- Carries three cam followers that guide a gantry's carriage on a flat rail. Datum: the block's seat on the carriage plate.
- Rail: 20 mm thick, its middle 122.5 mm above the seat, its edge 31 mm from the block's middle plane. One follower runs above it, one below, one against its edge.
- Followers: 62 mm diameter, 29 mm wide, on M24 studs 49.5 mm long with 28 mm eccentric collars, 1 mm off centre. Nuts are 14 mm high and 36 mm across flats.
- The carriage plate offers three 13.5 mm holes in line, 60 mm apart, for M12 screws of class 12.9.
- A flat safety hook lies against one end, with 9 mm holes 40 and 130 mm above the seat.
- Worst load 7 kN, up or down, 43 mm from the middle plane, and with it 15 kN from the rail's edge against the side follower. That push comes with the arm at the far end of the cross slide, when it swings with its peak 2.94 kN m while the track drive pushes with its peak 4.5 kN, about 600 mm off the middle of the moving weight, and the cross drive with its peak 5 kN, half of it on each of two side followers; those that take the twist stand 480 mm apart.
- 80 a year of this hand.

Three stud bores must sit true to one seat, so I mill the block from C45 flat, 50 by 170 by 210 mm, and ream the bores in a jig. A weldment would need the same machining after it had warped.

The upper and lower followers sit in a tower at one end. Their collars bear in 25 mm of wall, and 56 mm counterbores behind take the nuts. The 49.5 mm studs stay inside the 50 mm thickness. The side follower stands on a ledge 107.5 mm up, over another 25 mm wall, and a 40 mm notch lets its nut in from the end.

Three M12 threads hold the block. At 7 kN they share 7 × 43/25 + 7 = 19 kN. The followers sit 35 mm off the middle screw, so the one nearest them takes 19/3 + 7 × 35/120 = 8 kN, which is still little for M12. The side follower asks more, as the rail pushes it 122.5 mm above the seat: 15 × 122.5/25 = 74 kN. That tips the block sideways and lifts all three screws alike, with 25 kN each, so with the upward load one takes 33 kN at most. Screws of class 12.9, tightened to about 70 kN each, hold that.

They don't surely keep the block from slipping sideways. The side follower stands 50 mm off the middle screw, so the screw nearest it must take 15/3 + 15 × 50/120 = 11 kN across, and it grips the plate with only 0.15 × 70 = 10.5 kN. The block as drawn can slip in the 13.5 mm holes. It must get a 12 mm dowel half way between these two screws, reamed through the carriage plate and 20 mm into the seat once the block is set. Two M8 threads in the end face take the hook.

CAD program (FreeCAD, mm):

```python
"""Right roller block."""

import math
import FreeCAD as App
import Part
from FreeCAD import Vector

PITCH = {3: 0.5, 4: 0.7, 5: 0.8, 6: 1, 8: 1.25, 10: 1.5, 12: 1.75, 16: 2, 20: 2.5}
TOP = 4300
COLUMN = 260
BEAM_Z = TOP - COLUMN
PAD_T = 17.5
RAIL_T = 20
RAIL_TOP = BEAM_Z - PAD_T
CARRIAGE_Z = 3890
ROLLER_D = 62
ROLLER_GAP = 0.04
ROLLER_COLLAR, ECCENTRIC, ROLLER_WALL, NUT_ROOM, NOTCH_H = 28, 1, 25, 56, 40  # turning a follower sets it 1 mm either way
BLOCK_T = 50
BLOCK_L = 170
BLOCK_H = 210
BLOCK_TOWER = 100
BLOCK_SCREW_PITCH = 60
RAIL_MID = RAIL_TOP - RAIL_T / 2 - CARRIAGE_Z
LEDGE = RAIL_MID - 15


def row(count, pitch, middle=0.0):
    return [middle + (k - (count - 1) / 2) * pitch for k in range(count)]


def tapped(size, depth, places, way):
    """Tapped holes that enter at places on a face that looks along way."""
    pitch = PITCH[size]
    r = round(size - pitch + 0.001, 1) / 2
    full = depth + 2 * pitch
    tip = r / math.tan(math.radians(59))
    steps = [(0, 0), (size / 2, 0), (size / 2, -depth), (r, -depth), (r, -full), (0, -full - tip), (0, 0)]
    profile = Part.Face(Part.makePolygon([Vector(x, 0, z) for x, z in steps]))
    hole = profile.revolve(Vector(0, 0, 0), Vector(0, 0, 1), 360)
    turn = App.Rotation(Vector(0, 0, 1), way)
    return [hole.transformed(App.Placement(at, turn).toMatrix()) for at in places]


BLOCK_POINTS = [Vector(0, y, 0) for y in row(3, BLOCK_SCREW_PITCH)]
TOWER_Y = (BLOCK_TOWER - BLOCK_L) / 2
ROLLER_Z = [RAIL_MID + side * (RAIL_T / 2 + ROLLER_D / 2 + ROLLER_GAP) for side in (-1, 1)]
HOOK_Z = (40, 130)
HOOK_PLACES = [Vector(0, -BLOCK_L / 2, z) for z in HOOK_Z]
NOTCH_Y, NOTCH_TOP, STEP_Y = 20, LEDGE - ROLLER_WALL, BLOCK_TOWER - BLOCK_L / 2 - 9  # the notch takes the side roller's nut
# y and z of each corner; a third number rounds that corner
BLOCK_OUTLINE = [(-BLOCK_L / 2, 0), (BLOCK_L / 2, 0), (BLOCK_L / 2, NOTCH_TOP - NOTCH_H), (NOTCH_Y, NOTCH_TOP - NOTCH_H, 9), (NOTCH_Y, NOTCH_TOP, 9), (BLOCK_L / 2, NOTCH_TOP),
                 (BLOCK_L / 2, LEDGE), (STEP_Y, LEDGE, 9), (STEP_Y, BLOCK_H, 6), (-BLOCK_L / 2, BLOCK_H, 6)]

corners = [Vector(-BLOCK_T / 2, p[0], p[1]) for p in BLOCK_OUTLINE]
part = Part.Face(Part.makePolygon(corners + corners[:1])).extrude(Vector(BLOCK_T, 0, 0))
for p in BLOCK_OUTLINE:
    if len(p) > 2:
        middle = Vector(0, p[0], p[1])
        part = part.makeFillet(p[2], [e for e in part.Edges if e.CenterOfMass.distanceToPoint(middle) < 0.001])

holes = tapped(12, 22, BLOCK_POINTS, Vector(0, 0, -1)) + tapped(8, 16, HOOK_PLACES, Vector(0, -1, 0))

# The side roller's collar goes down through the ledge into the notch
holes.append(Part.makeCylinder(ROLLER_COLLAR / 2, ROLLER_WALL + 2,
                               Vector(0, BLOCK_TOWER / 2 - ECCENTRIC, LEDGE), Vector(0, 0, -1)))

# The two that run over and under the rail, each with its collar half way through its travel
nut_rooms = []
for z in ROLLER_Z:
    y = TOWER_Y + ECCENTRIC
    nut_rooms.append(Part.makeCylinder(NUT_ROOM / 2, BLOCK_T - ROLLER_WALL,
                                       Vector(-BLOCK_T / 2, y, z), Vector(1, 0, 0)))
    holes.append(Part.makeCylinder(ROLLER_COLLAR / 2, ROLLER_WALL + 2,
                                   Vector(BLOCK_T / 2, y, z), Vector(-1, 0, 0)))

for tool in nut_rooms + holes:
    part = part.cut(tool)

result = part
Part.show(result)
```
